Design the axle for the two driven wheels of a small robot vacuum cleaner. Positions are in mm along it, from the middle of its housing.

- It turns in greased plastic bores of 3.2, in walls from 11.7 to 13.6 on both sides, and must be located endways between those walls.
- A plastic gear with a 3.42 bore is pressed on from one end and occupies 7.2 to 11.4. It needs a positive stop at 7.2.
- Each wheel is pressed on the axle's end. Its blind bore, 2.95 across, runs from 14.1 to 24.
- An upright shaft ends 6.2 above the axle's centre line, at the middle.
- Loads: 50 N on each wheel, acting at 20.7; torque 0.033 N m running, 0.15 N m in a jam.
- Quantity: 30,000 a year.

The bores set most diameters; what is left is how to stop the gear, and how to make the steps cheaply. Turning would cut most of a 5 mm bar away over long ends. Cold heading instead extrudes both ends from wire, with hardly any waste, so I use C10C steel.

The middle stays 5 mm thick from -11.4 to 7.2. Its right shoulder stops the gear, and its left one, with the gear's hub on the other side, locates the axle with 0.3 mm at each wall.

The gear's seat is 3.5 mm, larger than the 3 mm ends. The gear therefore slides freely over the end and bites only on its own seat; a small cone leads it on. The seat and both ends are knurled for their presses.

Taken to the middle of the housing's wall, the 3 mm section sees 50 N x 8.05 mm / 2.65 mm³ = 152 MPa, which this steel carries. The overall length is 48 mm.

The part in FreeCAD (millimetres):

```python
"""Axle, drawn upright: z is the position along it from the middle of its housing. Its thick middle and the gear's hub locate it between the housing's walls."""

import FreeCAD as App
import Part
from FreeCAD import Vector

LEAD = 0.3
SHAFT_D, SEAT_D, SHOULDER_D, STEP_CONE = 3, 3.5, 5, 0.5  # a gear's knurled seat is larger than what the gear passes on its way there
AXLE_L = 48
MITRE_DISH = 7.2
MITRE_HUB = 11.4


def turned(profile):
    """Revolves (r, z) corners about the upright axis."""
    points = [Vector(r, 0, z) for r, z in profile]
    section = Part.Face(Part.makePolygon(points + points[:1]))
    return section.revolve(Vector(0, 0, 0), Vector(0, 0, 1), 360)


def gear_shaft(foot, collar, shoulder, seat_end, tip):
    """The corners of a shaft, upward: a journal if it has a foot, a collar on whose shoulder a gear stops, that gear's seat, and a journal to the tip."""
    r, big = SHAFT_D / 2, SHOULDER_D / 2
    journal = [(0, foot), (r - LEAD, foot), (r, foot + LEAD), (r, collar)] if foot < collar else [(0, collar)]
    return [*journal, (big - 0.2, collar), (big, collar + 0.2), (big, shoulder), (SEAT_D / 2, shoulder), (SEAT_D / 2, seat_end - STEP_CONE), (r, seat_end),
            (r, tip - LEAD), (r - LEAD, tip), (0, tip)]


AXLE_PROFILE = gear_shaft(-AXLE_L / 2, -MITRE_HUB, MITRE_DISH, MITRE_HUB, AXLE_L / 2)

axle = turned(AXLE_PROFILE)

result = axle
Part.show(result)
```
